- The right foot's contact with a flat, hard floor, on a walking robot of 37 N.
- Datum: the point under the ankle, where the roll and pitch axes cross.
- Above it is the ankle yoke's web, 28 mm wide and flat for 27 mm ahead and behind, whose underside is 36 mm below the axes. It has M2 threads 9 mm to each side and 19 ahead and behind.
- Nothing may stand below the floor face.
- The left foot is its mirror image, 77 mm away. Both can turn out 30 degrees at once about their ankles, and must not touch.
- The ankle is rated at 1.92 N m and gives 3.2 at its peak.
- At times the whole weight stands on the toe or an edge.
- Ten a year.

The ankle's torque sets how large a foot is useful. At the outer edge, 48 mm from the ankle, the weight asks for 37 × 0.048 = 1.8 N m, just within the rating. At the toe, 80 mm ahead, it asks for 3.0, within the peak. The heel is 40 mm behind.

The inner edge runs from 32 mm at the toe to 22 at the heel. With both feet turned out 30 degrees the heels come together, and this taper leaves them 0.7 mm apart. With 32 mm at the heel as well they would overlap.

A flat 2 mm plate of 5052, laser-cut, is stiff enough. With all the weight on the toe it bends at the front of the web, 53 mm back, where it is 76 mm wide: 37 × 53 / (76 × 2² / 6) = 39 MPa. Four countersunk M2 screws keep the floor face flush. The corners are rounded by 3 mm.

CAD program (OpenSCAD, mm):

```openscad
// Right sole.

$fn = 96;
eps = 0.01;

HEAVY = 2;
FREE_M2 = 2.4;  // clearance hole
SUNK_D_M2 = 4.5;
SOLE_TOE = 80;
SOLE_HEEL = 40;
SOLE_OUT = 48;
SOLE_IN_TOE = 32;
SOLE_IN_HEEL = 22;
SOLE_ROUND = 3;
SOLE_HOLES = [for (x = [-9, 9], y = [-19, 19]) [x, y]];

module outline() {
    offset(r = SOLE_ROUND) offset(delta = -SOLE_ROUND)
        polygon([
            [-SOLE_IN_TOE, -SOLE_TOE],
            [SOLE_OUT, -SOLE_TOE],
            [SOLE_OUT, SOLE_HEEL],
            [-SOLE_IN_HEEL, SOLE_HEEL]
        ]);
}

// A through hole with a 90 degree countersink in the underside.
module countersunk_hole() {
    translate([0, 0, -eps])
        cylinder(d = FREE_M2, h = HEAVY + 2 * eps);
    translate([0, 0, -eps])
        cylinder(r1 = SUNK_D_M2 / 2 + eps, r2 = FREE_M2 / 2,
                 h = (SUNK_D_M2 - FREE_M2) / 2 + eps);
}

module left_sole() {
    difference() {
        linear_extrude(HEAVY) outline();
        for (p = SOLE_HOLES)
            translate(p) countersunk_hole();
    }
}

mirror([1, 0, 0]) left_sole();
```
